In a conveyor drum motor, three planetary stages run in oil round a still 20 mm shaft. This part takes the torque out of stage two and drives stage three. It has no bearing; the gears centre it.

Measure from the plane where it stops the second-stage planets, positive toward stage three.

- **Second-stage planets:** four, on hardened pins 6 mm across and 20 mm long, on a 60 mm circle. The pins stand out 12 mm.
- **Output planets:** four, acetal, also on a 60 mm circle, 20 teeth, module 1.5, 20° pressure angle. Their collars run against this part at 10 mm. Their teeth span 11.2 to 41.2 mm and thicken by 0.5° a side along the way. They need a 20-tooth sun.
- **Room:** 87 mm across, inside the ring gear. A fixed plate starts at 41.9 mm.

It turns at 65 rpm with about 11 Nm, and sees 27 Nm when the belt jams. The oil reaches about 80 °C. We need 20,000 a year.

Four pins bring in up to 27 Nm, and a sun gear must pass it on. Plate and sun are one injection moulding in PA6-GF30, formed round the pins, so no joint between them carries that torque. Against acetal planets, it also makes an unlike pair.

At stall each mesh of the sun carries 27/(4 × 0.015) = 450 N, which is 450/(30 × 1.5 × 0.32) = 31 MPa by Lewis. The sun's teeth thin by 0.5° toward its tip, as the planets' thicken. They therefore bear over the whole face, and they release from the mould.

The bore is 20.5 mm at the tip, 0.25 mm clear of the shaft all round, and widens toward the plate. About 2.6 mm of wall remains under the teeth.

Each pin sits 8 mm deep, through a boss and into the plate. The seats stop 2 mm short of the back, so the output planets' collars sweep an unbroken face. A ring rib ties the bosses together, set back 1 mm so that the planets touch only the bosses.

The model, in CadQuery:

```python
"""Second carrier."""

from math import acos, cos, degrees, pi, radians, sin, tan
import cadquery as cq

SHELL_L = 340
RIM_L = 11
HUB_L = 26
CAST_DRAFT, DRAFT = 2, 0.6
WIDTH = SHELL_L + 2 * RIM_L
NECK_L = 18
MODULE, TEETH, PLANETS, PLANET_ANGLE = 1.5, 20, 4, 45
FACES = 8, 12, 30  # wider from stage to stage, as the torque grows
AXLES = (6, 16), (6, 20), (8, 45)  # ISO 8734 hardened pins on which the planets turn
PRESSURE_ANGLE, BACKLASH, GEAR_DRAFT = 20, 0.25, 0.5
END_PLAY = 0.4
COLLAR = 1
PLATE_D, PLATE_T, CARRIER_T, BOSS_WALL = 80, 4, 10, 3.5
ANCHOR_T = 6.5
SUN_BORE = 20.5
STAGES = len(FACES)
ORBIT = MODULE * TEETH
STAGE_L = [COLLAR + face + END_PLAY for face in FACES]
ANCHOR_AT = WIDTH - HUB_L - 2 - NECK_L - ANCHOR_T
STAGE_AT = [ANCHOR_AT - sum(STAGE_L[k:]) - (STAGES - 1 - k) * CARRIER_T for k in range(STAGES)]


def polar(r, angle):
    return r * cos(radians(angle)), r * sin(radians(angle))


def lean(depth, angle=DRAFT):
    return depth * tan(radians(angle))


def around(count, first=0):
    return [first + 360 * k / count for k in range(count)]


def round_piece(*points):
    """A round piece from its (radius, z) outline."""
    return cq.Workplane("XZ").polyline(points).close().revolve(360, (0, 0, 0), (0, 1, 0))


def gear_outline(teeth, grown):
    """Involute teeth, the first on +x, grown all round by so much."""
    addendum, dedendum, thinning = 0.9, 1.2, BACKLASH / 2
    pitch_r = MODULE * teeth / 2
    base_r = pitch_r * cos(radians(PRESSURE_ANGLE))
    tip_r, root_r = pitch_r + addendum * MODULE + grown, pitch_r - dedendum * MODULE + grown

    def involute(r):
        return tan(acos(base_r / r)) - acos(base_r / r)

    half = (pi * MODULE / 2 - thinning) / (2 * pitch_r) + involute(pitch_r) + grown / base_r
    flank = [(r, degrees(half - involute(r))) for r in (base_r, (base_r + tip_r) / 2, tip_r)]
    step = 360 / teeth
    outline = cq.Workplane("XY").moveTo(*polar(base_r, -flank[0][1]))
    for a in around(teeth):
        rising = [polar(r, a - t) for r, t in flank]
        falling = [polar(r, a + t) for r, t in reversed(flank)]
        outline = (
            outline.threePointArc(rising[1], rising[2])
            .threePointArc(polar(tip_r, a), falling[0])
            .threePointArc(falling[1], falling[2])
            .threePointArc(polar(root_r, a + step / 2), polar(base_r, a + step - flank[0][1]))
        )
    return outline.close().val()


def swell(station):
    """The ring gear's draft widens its gaps toward the output. The planets' teeth thicken with them and the suns' thin, so all flanks bear over the whole face."""
    return lean(station - STAGE_AT[-1], GEAR_DRAFT)


def gear_body(teeth, station, length, way=1):
    """Drafted teeth that begin at this station; way is -1 for a sun."""
    outlines = [
        gear_outline(teeth, way * swell(station + z)).moved(cq.Location(cq.Vector(0, 0, z)))
        for z in (0, length)
    ]
    return cq.Workplane(obj=cq.Solid.makeLoft(outlines, True))


stage = 1

(d, pin), sun, front = AXLES[stage], COLLAR + FACES[stage + 1], CARRIER_T - PLATE_T
plate = round_piece((0, front), (PLATE_D / 2, front), (PLATE_D / 2 - 0.2, CARRIER_T), (0, CARRIER_T))
rib = round_piece((ORBIT - 1.5, front), (ORBIT - 1.2, 1), (ORBIT + 1.2, 1), (ORBIT + 1.5, front))
boss = cq.Solid.makeCone(d / 2 + BOSS_WALL - lean(front, CAST_DRAFT), d / 2 + BOSS_WALL, front)
axles = cq.Workplane("XY").polarArray(ORBIT, PLANET_ANGLE, 360, PLANETS)
bore = cq.Solid.makeCone(SUN_BORE / 2 + lean(CARRIER_T + sun), SUN_BORE / 2, CARRIER_T + sun)

carrier = (
    plate.union(rib)
    .union(axles.eachpoint(boss))
    .cut(axles.circle(d / 2).extrude(pin - FACES[stage], combine=False))
    .union(gear_body(TEETH, STAGE_AT[stage + 1], sun, -1).translate((0, 0, CARRIER_T)))
    .cut(cq.Workplane(obj=bore))
)

result = carrier
```
